- Carries the raised end of a miniature football pitch, holds the goal down and steers shots into the floor opening.
- Datum: floor of a 1.2 mm deep step in the base, x from the game's middle. The part is glued to this floor. The step runs from x = 55 to 100.9; walls at y = ±51.2.
- Top, under a glued 0.5 mm sheet: z = 1.2 to x = 56, a slope to x = 84.5, straight to a height at x = 98, then level; bends R8. Slope/height at y = 0 and 8.5: 0.5°/8.7; 17: 2°/8.2; 25.6: 4.5°/7.2; 34.1 outward: 6°/6.7.
- Goal: 13 x 29.4 mm, centred at x = 89.3; feet 0.8 mm thick, out to y = ±27.
- Floor opening: x = 82.4 to 96.2, 28 mm wide. An 8 mm ball arrives with its middle at z = 5.9.
- Load: 20 N sideways on the goal at z = 21.2 lifts one foot with about 8 N.
- 200,000 a year.

This shape slopes two ways and has a hollow underside, which suits an ABS injection moulding from a two-part mould. One piece spans from wall to wall, 101.8 mm wide, so both corners and the goal's surround come from one shot.

The toe fills the step at 1.2 mm, so there is no feather edge to mould. From x = 70 the body is cored into four pockets on each side of the goal, leaving 1.2 mm skin and ribs. Nearer the toe it is at most 2.7 mm thick and stays solid.

A 13.8 x 30.8 mm window clears the goal. Underneath, a notch 0.8 mm deep and 0.2 mm larger all round takes the feet; the ribs above press on them and resist the lifting force.

Behind the window the skin overhangs. Its underside starts at z = 7.1, 1.2 mm above the ball's middle, and falls by 1.2 mm toward the back, so a hard shot is turned down into the opening.

The model, in CadQuery:

```python
"""Corner wedge. Raises both corners of one end, and holds the goal."""

from math import atan2, cos, radians, sin, tan
import cadquery as cq

LENGTH = 205
WIDTH = 115
CAP_T = 0.8  # sheet, and inside radius of its bends
CAP_BEND = 2 * CAP_T
WALL_T = 5.4
SIDE_PLAY = 0.1
WALL_L = LENGTH - 2 * CAP_BEND
WALL_OUT = WIDTH / 2 - CAP_T - SIDE_PLAY
WALL_IN = WALL_OUT - WALL_T
BASE_T = 6
BASE_L = WALL_L
STEP_X, STEP = 55, 1.2  # both ends are lowered to take the wedges flush
PITCH_L = LENGTH - 2 * CAP_T - 0.2
PITCH_W = 2 * WALL_IN - 0.2
RAMP_X, BANK_X, BANK_END, RAMP_R = 56, 84.5, 98, 8  # the bank's foot curves up only behind the goal's mouth
RAMPS = [(0.5, 7.5), (0.5, 7.5), (2, 7), (4.5, 6), (6, 5.5), (6, 5.5), (6, 5.5)]
WEDGE_W, WEDGE_H, WEDGE_DRAFT = PITCH_W - 0.4, 10, 0.6  # a ribbed moulding carries ramp and bank from wall to wall
WEDGE_T, WEDGE_R, POCKET_X, POCKETS = STEP, 0.4, 70, 4  # its skin and ribs, and its pockets on each side of the goal
NOSE_H, NOSE_DROP = 7.1, 1.2  # it overhangs at the back of the goal, above the ball's middle, and turns a shot down into the opening
GOAL_X = 89.3
GOAL_DEPTH = 13
GOAL_W = 29.4
GOAL_T = 0.8  # sheet, and inside radius of its bends
FOOT_Y, FOOT_PLAY = 27, 0.2  # the feet lie on the base, held down by the wedge's ribs
WINDOW_L, WINDOW_W, WINDOW_R = GOAL_DEPTH + 0.8, GOAL_W + 1.4, 0.5  # round the goal, in pitch and wedge


def row(count, pitch):
    return [(k - (count - 1) / 2) * pitch for k in range(count)]


def ground_sections(end):
    """Outlines of the ground, under the pitch from one end to the other, in planes from wall to wall."""
    steps = len(RAMPS) - 1
    for k in range(-steps, steps + 1):
        angle, rise = RAMPS[abs(k)]
        half = [(RAMP_X, 0), (BANK_X, (BANK_X - RAMP_X) * tan(radians(angle))), (BANK_END, rise), (end, rise)]
        line = [(-x, z) for x, z in half[::-1]] + half
        section = cq.Workplane("XZ", origin=(0, -k / steps * PITCH_W / 2, 0)).moveTo(*line[0])
        for (x0, z0), (x, z), (x1, z1) in zip(line, line[1:], line[2:]):
            a, b = atan2(z - z0, x - x0), atan2(z1 - z, x1 - x)
            t = RAMP_R * tan(abs(b - a) / 2)  # from the corner to the ends of its arc
            section = section.lineTo(x - t * cos(a), z - t * sin(a)).tangentArcPoint(
                (x + t * cos(b), z + t * sin(b)), relative=False
            )
        yield section.lineTo(*line[-1]).lineTo(end, -BASE_T).lineTo(-end, -BASE_T).close().val()


def ground(end=PITCH_L / 2):
    """All that lies under the pitch."""
    return cq.Workplane(obj=cq.Solid.makeLoft(list(ground_sections(end))))


def drafted(centres, length, width, radius):
    """Rounded blocks on z = 0, narrowing upwards."""
    outline = cq.Sketch().push(centres).rect(length, width).reset().vertices().fillet(radius)
    return cq.Workplane("XY").placeSketch(outline).extrude(WEDGE_H, taper=WEDGE_DRAFT)


def solid_wedge():
    """Underside on z = 0."""
    return (
        cq.Workplane("XY", origin=((STEP_X + BASE_L / 2) / 2, 0, 0))
        .rect(BASE_L / 2 - STEP_X, WEDGE_W)
        .extrude(WEDGE_H, taper=WEDGE_DRAFT)
        .intersect(ground().translate((0, 0, STEP)))
    )


pitch = ((WEDGE_W - WINDOW_W) / 2 - WEDGE_T) / POCKETS
nose, back = GOAL_X + WINDOW_L / 2, BASE_L / 2 - WEDGE_T

# pockets between the ribs
pocket_centres = [
    ((POCKET_X + back) / 2, side * (WEDGE_W + WINDOW_W) / 4 + y) for side in (-1, 1) for y in row(POCKETS, pitch)
]
pockets = drafted(pocket_centres, back - POCKET_X, pitch - WEDGE_T, 2 * WEDGE_R).intersect(
    ground().translate((0, 0, STEP - WEDGE_T))
)

window = drafted([(GOAL_X, 0)], WINDOW_L, WINDOW_W, WINDOW_R)

# under the overhang
above_nose = cq.Workplane(
    cq.Plane(origin=(nose, 0, NOSE_H), xDir=(0, 1, 0), normal=(NOSE_DROP, 0, back - nose))
).box(WEDGE_W, WEDGE_W, 2 * WEDGE_H, centered=(True, True, False))
hollow = (
    drafted([((GOAL_X + back) / 2, 0)], back - GOAL_X, WINDOW_W - 4 * WINDOW_R, 2 * WEDGE_R)
    .cut(above_nose)
    .faces(">Z")
    .edges()
    .fillet(WEDGE_R)
)

# room for the goal's feet
feet = (
    cq.Workplane("XY", origin=(GOAL_X, 0, 0))
    .rect(GOAL_DEPTH + 2 * FOOT_PLAY, 2 * (FOOT_Y + FOOT_PLAY))
    .extrude(GOAL_T)
)

result = solid_wedge().cut(pockets).cut(window).cut(hollow).cut(feet)
```
